Six rods hold the two halves of a toy quadcopter's cage together and set the distance between them. Each rod runs parallel to the cage's axis, 45.5 mm from it. Measured from the rod's middle, each half has a socket from 14.6 to 17.1 mm, with a bore of 2.5 mm and a lead-in on the inner side. The halves are pushed on by hand, without tools or loose pieces, and must not come off in a fall, when a rod sees up to about 2 N along its length. It must stay inside the 47.5 mm radius on which the cage rolls, and outside 41 mm, where propellers turn. Tools open along one line. That makes 1,200,000 rods a year.

Hand assembly without loose pieces points to a snap at each end, so the rod is moulded in PA6. A collar of 3.5 mm stops against the inside of each socket, and the two collars set the cage's length. Behind the socket a split head catches with 0.2 mm to spare, so that it always springs home.

The head is 3.1 mm one way and 2.4 mm the other. A slit of 1.2 mm lets it close by 0.6 mm to pass the bore, and the oval shape keeps it inside the bore when closed. The slit starts inside the collar, because the prongs need length. Each is 0.6 mm thick, bends by 0.3 mm over roughly 3 mm, and is strained by 2.5 to 4 %, which nylon takes for a moment.

The rod is 1.9 mm thick and 37 mm long. It is moulded lying down with the slits along the pull, so the mould needs no slides.

The part in OpenSCAD (millimetres):

```openscad
// Tie rod.

$fn = 96;
eps = 0.01;

CATCH_PLAY = 0.2;  // behind the barbs, so that they always spring home
RING_TO = 17.1;
SOCKET_FROM = 14.6;
ROD_D = 1.9;
ROD_CUFF_D = 2.2;
ROD_CUFF_FROM = 11.3;
ROD_COLLAR_D = 3.5;
ROD_COLLAR_FROM = 13.7;
ROD_NECK_D = 2.4;
ROD_HEAD_D = 3.1;
ROD_NOSE_D = 2;
ROD_END = 18.5;
ROD_SLIT = 1.2;
ROD_SLIT_FROM = 14;  // the slit starts inside the collar, so that the prongs are long enough to spring back
NOSE_R = 2.5;

shoulder = SOCKET_FROM;
barb = RING_TO + CATCH_PLAY;

// [along the rod, radius]
half = [
    [0, ROD_D / 2], [ROD_CUFF_FROM, ROD_D / 2],
    [ROD_CUFF_FROM, ROD_CUFF_D / 2], [ROD_COLLAR_FROM - 0.2, ROD_CUFF_D / 2],
    [ROD_COLLAR_FROM + 0.1, ROD_COLLAR_D / 2], [shoulder, ROD_COLLAR_D / 2],
    [shoulder, ROD_NECK_D / 2], [barb, ROD_NECK_D / 2],
    [barb, ROD_HEAD_D / 2], [barb + 0.2, ROD_HEAD_D / 2]
];

// Points between a and b on an arc of radius r that bulges to the left
function arc_between(a, b, r, steps = 16) =
    let (
        d = b - a,
        c = (a + b) / 2 - sqrt(r * r - d * d / 4) * [-d.y, d.x] / norm(d),
        from = atan2(a.y - c.y, a.x - c.x),
        to = atan2(b.y - c.y, b.x - c.x)
    )
    [for (i = [1 : steps - 1])
        let (t = from + (to - from) * i / steps)
        c + r * [cos(t), sin(t)]];

module half_profile() {
    nose = [ROD_END, ROD_NOSE_D / 2];
    points = concat(
        [[0, 0]], half,
        arc_between(half[len(half) - 1], nose, NOSE_R),
        [nose, [ROD_END, 0]]
    );
    polygon([for (p = points) [p.y, p.x]]);
}

module slot(length, width) {
    hull()
        for (side = [-1, 1])
            translate([side * (length - width) / 2, 0])
                circle(d = width);
}

module rod_body() {
    rotate([0, 90, 0])
        rotate_extrude() {
            half_profile();
            mirror([0, 1]) half_profile();
        }
}

// the heads are oval: closed, they are as round as the neck
module head_flats() {
    translate([barb - eps, 0, 0])
        rotate([90, 0, 90])
            linear_extrude(ROD_END - barb + 2 * eps)
                difference() {
                    circle(ROD_HEAD_D);
                    rotate(90) slot(ROD_HEAD_D + 0.02, ROD_NECK_D + 0.02);
                }
}

// the slits let the heads close as they pass the sockets
module slit() {
    translate([ROD_END + ROD_SLIT, 0, 0])
        rotate([90, 0, 0])
            linear_extrude(2 * ROD_HEAD_D, center = true)
                slot(2 * (ROD_END + ROD_SLIT - ROD_SLIT_FROM), ROD_SLIT);
}

difference() {
    rod_body();
    for (end = [0, 1])
        mirror([end, 0, 0]) {
            head_flats();
            slit();
        }
}
```
